This is the shaft of a servo motor for 4,500 rpm and 3 N m peak. Stations are mm behind the machine's mounting face.

- -20 to 0: plain output end, 9 k6, loaded with 120 N radially at -10 and 50 N inwards.
- 4.5 to 12.5: bearing, bore 10, held by a circlip in front.
- 38.4 to 50: brake hub, bore 12 H6, with a 4 x 4 x 10 key and a 0.5 shim behind. Only its press fit holds it against the brake magnet's forward pull of 350 N.
- 53.5 to 118.5: magnet rings, bore 18, bonded with 0.05 of glue.
- 140 to 147: bearing, bore 8.
- 147 to 170: a spacer and a feedback rotor, bore 8, the rotor clocked by a flat 3.4 from the axis; then a 1.6 washer and an M6 nut, tightened to 3 N m.

The bearing centres are 135 apart. All behind the hub must pass a 24.2 bore. The rotor is balanced by drilling. Yearly need: 1,200.

Parts go on from both ends, so the diameters climb to one collar, 20 mm across, between stations 50.5 and 53.5. The hub's shim stops against its front and the magnets against its rear. C45 bar is turned against a centre, milled for keyway and flat, and ground on the seats, with undercuts at the shoulders.

Bending is worst at the 9.6 undercut under the front bearing's rear edge: the rear bearing's 16.4 N on a 132 mm arm gives 2.17 N m, or 25 MPa. Peak torque shears the 9 mm end by 21 MPa. C45 carries both easily.

The magnet seat is 17.9, leaving the glue its 0.05. It runs on 4 mm behind the rings, so that land and collar give two planes for balancing holes. The front neck, 11.9 across, lets the hub slide to its seat. A 3 mm hexagon socket in the rear end holds the shaft while the nut is tightened.

The part in CadQuery (millimetres):

```python
"""Shaft."""

import math
import cadquery as cq

LEAD_IN = 0.3  # chamfer at the mouth of a seat
DRILL_POINT = 140
FITS = {"k6": (0.001, 0.01), "p6": (0.018, 0.029), "j6": (-0.005, 0.011), "K6": (-0.011, 0.002), "G7": (0.007, 0.028)}  # ISO 286: the shaft has k6 at 9 and p6 at 12; the rest are for other parts
FLANGE_T = 7
FRONT_SPIGOT_L = 9
FRONT_BEARING = (10, 26, 8)  # 6000: bore, outside, width
FRONT_BEARING_AT = 4.5
BORE_CLIP_AT = FRONT_BEARING_AT + FRONT_BEARING[2]
HOUSING_L = 131
REAR_AT = FLANGE_T + HOUSING_L
SHEET_T, SHEETS = 0.5, 130
STACK_AT, STACK_L = 53.5, SHEET_T * SHEETS
STACK_END_AT = STACK_AT + STACK_L
MAGNET_BORE = 18
GLUE_LINE = 0.05  # elastic adhesive that sets only in the oven, at 130 C: the shaft grows more than the rings, so they are bonded hotter than they run
BRAKE_AT = FLANGE_T + FRONT_SPIGOT_L
BRAKE_L = 19
ARMATURE_T = 3
BRAKE_GAP = 0.2
BRAKE_SPRING_T = 0.2
HUB_BORE = 12
HUB_L = 11.6
SHIM = (18, 12.1, 0.5)  # DIN 988 12 x 18, between hub and collar: outside, bore, thickness. It is picked in steps of 0.1 to set the gap
ARMATURE_AT = BRAKE_AT + BRAKE_L
HUB_AT = ARMATURE_AT + ARMATURE_T + BRAKE_GAP + BRAKE_SPRING_T
KEY_W = 4
KEY_L = 10
KEYWAY_SHAFT = 2.5
REAR_BEARING = (8, 22, 7)  # 608
REAR_BEARING_FROM = 2
WAVE_FROM = REAR_BEARING_FROM + REAR_BEARING[2]
RESOLVER_L = 16
RESOLVER_FROM = 16
SHAFT_D, SHAFT_L, SHAFT_CHAMFER = 9, 20, 0.6  # IEC 60072 shaft end, 9 k6 x 20
SHAFT_END_D = SHAFT_D + sum(FITS["k6"]) / 2  # ground to the middle of its band
CENTRE_D, REAR_CENTRE_D = 3, 3.6  # 60 degree centre holes
K5, P6, SLIP_FIT = 0.005, 0.025, 0.04  # on the diameter
FRONT_JOURNAL_D, REAR_JOURNAL_D = FRONT_BEARING[0] + K5, REAR_BEARING[0] + K5
HUB_SEAT_D, MAGNET_SEAT_D, TAIL_D = HUB_BORE + P6, MAGNET_BORE - 2 * GLUE_LINE, REAR_BEARING[0] - SLIP_FIT
NECK_D, COLLAR_D, LAND_L = 11.9, 20, 4  # the collar stops hub and magnets; it and the land behind the magnets are drilled to balance the rotor
TAIL_FLAT = 3.4  # from the axis: it clocks the resolver's rotor
HEX_SOCKET, HEX_SOCKET_AF, HEX_SOCKET_DEPTH, HEX_DRILL_DEPTH = 3, 3.05, 4, 5.5  # in the rear end, to hold the shaft against the nut
SHAFT_CLIP_GROOVE, SHAFT_CLIP_SLOT, SHAFT_CLIP_T = 9.6, 1.1, 1  # DIN 471 10 x 1
UNDERCUT_W, UNDERCUT_DEPTH = 1.1, 0.2  # at each ground shoulder
COLLAR_AT, LAND_END_AT = HUB_AT + HUB_L + SHIM[2], STACK_END_AT + LAND_L
KEY_AT = (HUB_AT + COLLAR_AT - UNDERCUT_W) / 2
REAR_BEARING_AT = REAR_AT + REAR_BEARING_FROM
SPACER_AT, RESOLVER_AT = REAR_AT + WAVE_FROM, REAR_AT + RESOLVER_FROM
THREAD_D, THREAD_L, THREAD_RELIEF_D, THREAD_RELIEF_W = 6, 10.5, 4.6, 1.5  # M6 for the resolver's nut
THREAD_AT, FLAT_AT = RESOLVER_AT + RESOLVER_L - 0.5, RESOLVER_AT - 1


def chamfered(corners):
    """The points (diameter, z) of a turned outline; a third number breaks that corner."""
    points = []
    for k, (d, z, *size) in enumerate(corners):
        if not size:
            points.append((d, z))
            continue
        for other in (corners[k - 1], corners[(k + 1) % len(corners)]):
            share = size[0] / math.hypot((other[0] - d) / 2, other[1] - z)
            points.append((d + (other[0] - d) * share, z + (other[1] - z) * share))
    return points


def turned(corners):
    """A turned outline, revolved about z."""
    outline = [(d / 2, z) for d, z in chamfered(corners)]
    return cq.Workplane("XZ").polyline(outline).close().revolve(360, (0, 0, 0), (0, 1, 0))


def ring(outside, bore, start, end):
    return turned([(bore, start), (outside, start), (outside, end), (bore, end)])


SHAFT_END_AT = THREAD_AT + THREAD_L
CENTRE_DEPTH, REAR_CENTRE_DEPTH = (d / 2 / math.tan(math.radians(30)) for d in (CENTRE_D, REAR_CENTRE_D))
SHAFT_FRONT = [(SHAFT_END_D, -SHAFT_L, SHAFT_CHAMFER), (SHAFT_END_D, 0), (FRONT_JOURNAL_D, 0, LEAD_IN), (FRONT_JOURNAL_D, BORE_CLIP_AT), (NECK_D, BORE_CLIP_AT),
               (NECK_D, HUB_AT - 1), (HUB_SEAT_D, HUB_AT - 0.5), (HUB_SEAT_D, COLLAR_AT), (COLLAR_D, COLLAR_AT, LEAD_IN)]
SHAFT_REAR = [(THREAD_D, SHAFT_END_AT, 0.7), (THREAD_D, THREAD_AT), (TAIL_D, THREAD_AT, LEAD_IN), (TAIL_D, SPACER_AT + 0.5), (REAR_JOURNAL_D, SPACER_AT),
              (REAR_JOURNAL_D, REAR_BEARING_AT), (NECK_D, REAR_BEARING_AT), (NECK_D, LAND_END_AT), (MAGNET_SEAT_D, LAND_END_AT, 0.5),
              (MAGNET_SEAT_D, STACK_AT), (COLLAR_D, STACK_AT, LEAD_IN)]
FRONT_GROOVES = [(SHAFT_CLIP_GROOVE, FRONT_BEARING_AT - SHAFT_CLIP_T, SHAFT_CLIP_SLOT),  # root diameter, from, width
                 (FRONT_BEARING[0] - 2 * UNDERCUT_DEPTH, BORE_CLIP_AT - UNDERCUT_W, UNDERCUT_W), (HUB_BORE - 2 * UNDERCUT_DEPTH, COLLAR_AT - UNDERCUT_W, UNDERCUT_W)]
REAR_GROOVES = [(THREAD_RELIEF_D, THREAD_AT, THREAD_RELIEF_W), (REAR_BEARING[0] - 2 * UNDERCUT_DEPTH, REAR_BEARING_AT, UNDERCUT_W), (MAGNET_SEAT_D - 2 * UNDERCUT_DEPTH, STACK_AT, UNDERCUT_W)]
HEX_DRILL_POINT = HEX_SOCKET / 2 / math.tan(math.radians(DRILL_POINT / 2))

shaft = turned([(0, CENTRE_DEPTH - SHAFT_L), (CENTRE_D, -SHAFT_L), *SHAFT_FRONT, *SHAFT_REAR[::-1], (REAR_CENTRE_D, SHAFT_END_AT), (0, SHAFT_END_AT - REAR_CENTRE_DEPTH)])
for root, start, width in FRONT_GROOVES + REAR_GROOVES:
    shaft = shaft.cut(ring(COLLAR_D, root, start, start + width))

keyway = (
    cq.Workplane(cq.Plane(origin=(0, HUB_BORE / 2 - KEYWAY_SHAFT, KEY_AT), xDir=(0, 0, 1), normal=(0, 1, 0)))
    .slot2D(KEY_L, KEY_W)
    .extrude(KEY_W)
)
tail_flat = cq.Workplane("XY", origin=(0, TAIL_FLAT, FLAT_AT)).box(TAIL_D, TAIL_D, SHAFT_END_AT - FLAT_AT, centered=(True, False, False))
hex_socket = (
    cq.Workplane("XY", origin=(0, 0, SHAFT_END_AT))
    .polygon(6, HEX_SOCKET_AF / math.cos(math.radians(30)))
    .extrude(-HEX_SOCKET_DEPTH)
)
drill_end = SHAFT_END_AT - HEX_DRILL_DEPTH
hex_drill = turned([(0, SHAFT_END_AT), (HEX_SOCKET, SHAFT_END_AT), (HEX_SOCKET, drill_end), (0, drill_end - HEX_DRILL_POINT)])

result = shaft.cut(keyway).cut(tail_flat).cut(hex_socket).cut(hex_drill)
```
